- End wall of a roof-shaped camera head; two per robot, 200 a year.
- Datum: middle of the head's underside.
- It closes the open end of a bent aluminium hood, 1.5 mm thick. Outside, the hood is 244 mm wide, upright to 50 mm, then slopes in at 45 degrees to a flat ridge at 130 mm. Its outer bend radius is 3 mm.
- The head's floor plate, 3 mm thick, lies between the two end walls and should not be seen from the end.
- An ultrasonic sensor looks out through this wall, 22 mm up: two round cans of 16 mm, 24 mm apart, and two M3 fixings 54.5 mm apart.
- The joint with the hood has to be dust-tight and is seen at eye level.
- Load: knocks by hand only.

A tight, clean joint with a bent hood is easiest when the wall lies on the hood's end and has exactly its outline. The seam then runs along an outside corner, where it can be TIG welded and dressed before painting. A wall set inside the hood would need to fit the inner bends.

The blank is therefore the full section: 244 mm wide, 130 mm high, with 45-degree shoulders from 50 mm up. The four upper corners are rounded to 3 mm, as the hood's bends are. It runs down to the underside, so it covers the edge of the floor plate.

1.5 mm 5052 matches the hood in metal and thickness, which keeps the weld even. The sensor's cans get 16.5 mm holes, and two 3 mm holes take studs pressed in flush, so no screw heads show. Laser cutting does it all; there is no bend.

The model, in FreeCAD:

```python
"""Head gable, drawn lying flat: x runs across the head, y up and z outward. The origin is the middle of the inner face's
lower edge, which stands 73.5 mm from the middle of the head's underside."""

import FreeCAD as App
import Part
from FreeCAD import Vector

SONAR_CAN = 16
SONAR_PITCH = 24
COVER = 1.5
HEAD_W = 244
HEAD_SIDE = 50
HEAD_H = 130
HEAD_SONAR_Z = 22
SONAR_CASE = (44, 20, 12, 3)
SIDES = (1, -1)


def pair(dx, z=0):
    return [Vector(s * dx / 2, 0, z) for s in SIDES]


def on(frames, spots):
    """Every spot in every frame."""
    return [frame + spot for frame in frames for spot in spots]


def ears(case, z=0):
    return pair(case[0] + 3.5 * case[3], z)


def mirrored(corners):
    return [Vector(-x, y, z) for x, y, z in corners]


def both_sides(corners):
    return corners + mirrored(corners)[::-1]


def drill(body, places, d, depth):
    """Plain holes, from each place down its z."""
    return body.cut([Part.makeCylinder(d / 2, depth, place, Vector(0, 0, -1)) for place in places])


def sonar_ports(body, seats, t):
    body = drill(body, on(seats, pair(SONAR_PITCH, t)), SONAR_CAN + 0.5, t)
    return drill(body, on(seats, ears(SONAR_CASE, t)), 3, t)


def make_head_gable():
    half = [
        Vector(HEAD_W / 2, 0, 0),
        Vector(HEAD_W / 2, HEAD_SIDE, 0),
        Vector(HEAD_W / 2 - HEAD_H + HEAD_SIDE, HEAD_H, 0),
    ]
    corners = both_sides(half)
    outline = Part.makePolygon(corners + corners[:1])
    gable = Part.Face(outline).extrude(Vector(0, 0, COVER))

    # the upright edges at all corners above the lower edge
    upright = [e for e in gable.Edges
               if abs(e.CenterOfMass.z - COVER / 2) < 1e-4 and e.CenterOfMass.y > HEAD_SIDE / 2]
    gable = gable.makeFillet(2 * COVER, upright)

    return sonar_ports(gable, [Vector(0, HEAD_SONAR_Z, 0)], COVER)


result = make_head_gable()
Part.show(result)
```
